Inside the chamber of a tube shaker, a removable spill tray has to hang at z = 70 mm above the chamber's underside, and the chamber's rear has to be closed. The tray's bowl is 203 × 155 mm outside, its rim 226 × 178 mm, centred on x = 0, y = 10. The surrounding wall has its inner faces at x = ±140.5 and y = −98.5, with 36.5 mm corner radii, and is open at the back, where the sides end at y = 120. Two lid hinges, 22 mm wide and 1.2 N m each, sit at x = ±129.5 with their pivots at y = 110, z = 59; each takes two M4 screws from behind, 11 mm apart at z = 37.5. Their bodies run from y = 95 to the screwed face at y = 116.5, and up to z = 70. A lid lock hangs below, its 16 × 12 mm head coming up at (129.5, −45), with M4 screws at y = −56 and 2. Spills are wiped with ethanol. We build 300 a year.

The tray's support and the rear wall meet along one edge, so I make them one sheet: 1.5 mm DC01, laser cut and bent down at the back with an 8 mm outside radius. That leaves no seam at the top rear edge. It is welded into the wall and powder coated.

The opening is 208 × 160 mm with 26 mm corners. It clears the bowl by 2.5 mm all round and leaves 9 mm of rim resting on each side, so the tray lifts straight out.

The hinges reach up into the deck, and their leaves swing out through the rear face as the lid opens, so a notch runs over the bend at each one. It is open towards the side wall, against which the hinge stands, and leaves 0.5 mm on the inner side. Below the notches the rear face is whole, and takes the hinge screws in 4.5 mm holes. The lock's head comes up through a 16.4 × 12.4 mm slot.

CAD program (CadQuery, mm):

```python
"""Deck."""

import cadquery as cq

T = 1.5
TOP_W = 284
AXIS_Y = 10  # the middle of the chamber and of the tray
FRONT, BACK, CORNER_R = -100, 120, 38
CHAMBER_H = 70
PIVOT_Y = 110
PIVOT_Z = 59
HINGE_X = 129.5
HINGE_W = 22
HINGE_SCREWS = [(-5.5, -21.5), (5.5, -21.5)]
WINDOW = (208, 160, 26)
LOCK_AT = (HINGE_X, -45)
LOCK_HEAD = (16, 12)
LOCK_SCREWS = (-11, 47)
INNER = TOP_W / 2 - T
BEND_R = 8


def holes(places, d, plane="XY", depth=400):
    """Cutters for holes, to both sides of the plane."""
    return cq.Workplane(plane).pushPoints(places).circle(d / 2).extrude(depth, both=True)


def window(at, width, height, radius, depth=400):
    """A cutter for an opening with round corners."""
    return (
        cq.Workplane("XY")
        .box(width, height, 2 * depth)
        .edges("|Z")
        .fillet(radius)
        .translate((at[0], at[1], 0))
    )


def inside_walls(back):
    """The space inside the walls of the chamber."""
    front = FRONT + T
    return (
        cq.Workplane("XY")
        .box(2 * INNER, back - front, CHAMBER_H, centered=(True, False, False))
        .translate((0, front, 0))
        .edges("|Z and <Y")
        .fillet(CORNER_R - T)
    )


sheet = (
    cq.Workplane("YZ")
    .moveTo(FRONT, CHAMBER_H)
    .lineTo(BACK - 2 - BEND_R, CHAMBER_H)
    .tangentArcPoint((BEND_R, -BEND_R), relative=True)
    .lineTo(BACK - 2, 0)
    .lineTo(BACK - 2 - T, 0)
    .lineTo(BACK - 2 - T, CHAMBER_H - BEND_R)
    .tangentArcPoint((T - BEND_R, BEND_R - T), relative=True)
    .lineTo(FRONT, CHAMBER_H - T)
    .close()
    .extrude(INNER, both=True)
)

hinges = (
    cq.Workplane("XY", origin=(0, PIVOT_Y, PIVOT_Z - 9))
    .pushPoints([(s * HINGE_X, 0) for s in (-1, 1)])
    .box(HINGE_W + 1, 31, 30, centered=(True, True, False))
)

result = (
    sheet.intersect(inside_walls(BACK))
    .cut(window((0, AXIS_Y), *WINDOW))
    .cut(window(LOCK_AT, LOCK_HEAD[0] + 0.4, LOCK_HEAD[1] + 0.4, 0.5))
    .cut(holes([(LOCK_AT[0], LOCK_AT[1] + y) for y in LOCK_SCREWS], 4.5))
    .cut(hinges)  # for the hinges
    .cut(holes([(s * HINGE_X + x, PIVOT_Z + z) for s in (-1, 1) for x, z in HINGE_SCREWS], 4.5, "XZ"))
)
```
